- Closes the rod seal's gland inside an underwater arm, stops the ram at full opening, and keeps the ram from turning.
- Datum: the head's inner face, on the axis. Distances run rearward, into the dry tube.
- Head: gland 11 mm across, open at the datum; two opposite M2 tapped holes on a 21 mm circle, 45° anticlockwise from the ram's pin as seen from the rear; a surrounding skirt of 26.9 mm bore, 7 mm long. Behind it the tube's bore is 31.7 mm.
- Ram: a 7.96 mm rod, fixed in a tube 11 mm outside. That tube's front face must stop 2.5 mm back.
- A 3 mm steel pin, 16 mm long with 0.3 mm chamfers, crosses the ram. Its axis moves from 10.5 mm (open) to 27.5 mm (shut).
- Torque on the ram: 0.38 N m in use, 0.8 N m briefly. The stop is touched slowly, with up to 280 N.
- The rod seal holds back up to 15 bar of sea. Dry inside. 1,500 a year.

Three jobs meet at one place, so one turned and milled acetal part does them. Acetal lets the steel pin slide dry.

- **Floor:** 2.5 mm thick and 26.7 mm across, to drop into the skirt, with an 8.2 mm bore for the rod. It shuts the gland, and its rear face is the ram's stop. Over the 11 mm gland, 280 N shears it at 280/(π x 11 x 2.5) = 3.2 MPa.
- **Sleeve:** 16 mm outside and 11.6 mm inside, clear of the ram. Two opposite tracks, 3.1 mm wide, take the pin's ends. At 0.8 N m each end pushes with 59 N along a line 1.9 mm long, where the acetal may bed in; that is to be tested.
- **Track length:** 0.8 mm to spare at both ends, so the pin never acts as the stop.
- **Rear end:** the tracks stop short of it, which leaves a closed ring that holds the sleeve's halves together.

Two holes of 2.2 mm take the M2 screws. At 15 bar the seal pushes the floor rearward with 1.5 x π/4 x (11² - 7.96²) = 68 N, or 34 N a screw, which is little for an M2.

The part in CadQuery (millimetres):

```python
"""Seal retainer. Closes the gland. Its floor is the ram's stop, and its tracks take the ram's torque from the guide pin.

z = 0 is the head's inner face, and rearward is -z.
"""

from math import radians, tan
import cadquery as cq

LEAD_IN = 0.3
POCKET_ANGLE = 45
CLEARANCE = {2: 2.2, 2.5: 2.7, 3: 3.4}
PIVOT_X = 17
KEEPER_BORE, KEEPER_T = 8.2, 2.5  # seal retainer
SLEEVE_D, SLEEVE_BORE, SLEEVE_L, TRACK_W, TRACK_SPARE = 16, 11.6, 32.5, 3.1, 0.75  # its sleeve, with two tracks for the guide pin
SMALL_BOLT_D = 2
KEEPER_SCREW_R = 10.5
OPEN_ANGLE = 45
STROKE = PIVOT_X * tan(radians(OPEN_ANGLE))
TAIL_L = 16
PLUG_D = 26.7  # flanges that enter a skirt

TRACK_ENDS = (-KEEPER_T - TAIL_L / 2 + TRACK_SPARE, -KEEPER_T - TAIL_L / 2 - STROKE - TRACK_SPARE)

tracks = (
    cq.Workplane("XZ")
    .center(0, sum(TRACK_ENDS) / 2)
    .slot2D(TRACK_ENDS[0] - TRACK_ENDS[1] + TRACK_W, TRACK_W, 90)
    .extrude(SLEEVE_D, both=True)
)

keeper = (
    cq.Workplane("XZ")
    .polyline([
        (KEEPER_BORE / 2, 0),
        (PLUG_D / 2 - LEAD_IN, 0),
        (PLUG_D / 2, -LEAD_IN),
        (PLUG_D / 2, -KEEPER_T),
        (SLEEVE_D / 2, -KEEPER_T),
        (SLEEVE_D / 2, -SLEEVE_L),
        (SLEEVE_BORE / 2 + LEAD_IN, -SLEEVE_L),
        (SLEEVE_BORE / 2, -SLEEVE_L + LEAD_IN),
        (SLEEVE_BORE / 2, -KEEPER_T),
        (KEEPER_BORE / 2, -KEEPER_T),
    ])
    .close()
    .revolve(360, (0, 0, 0), (0, 1, 0))
    .cut(tracks)
    .faces(">Z")
    .workplane(origin=(0, 0, 0))
    .polarArray(KEEPER_SCREW_R, POCKET_ANGLE, 360, 2)
    .hole(CLEARANCE[SMALL_BOLT_D])
)

result = keeper
```
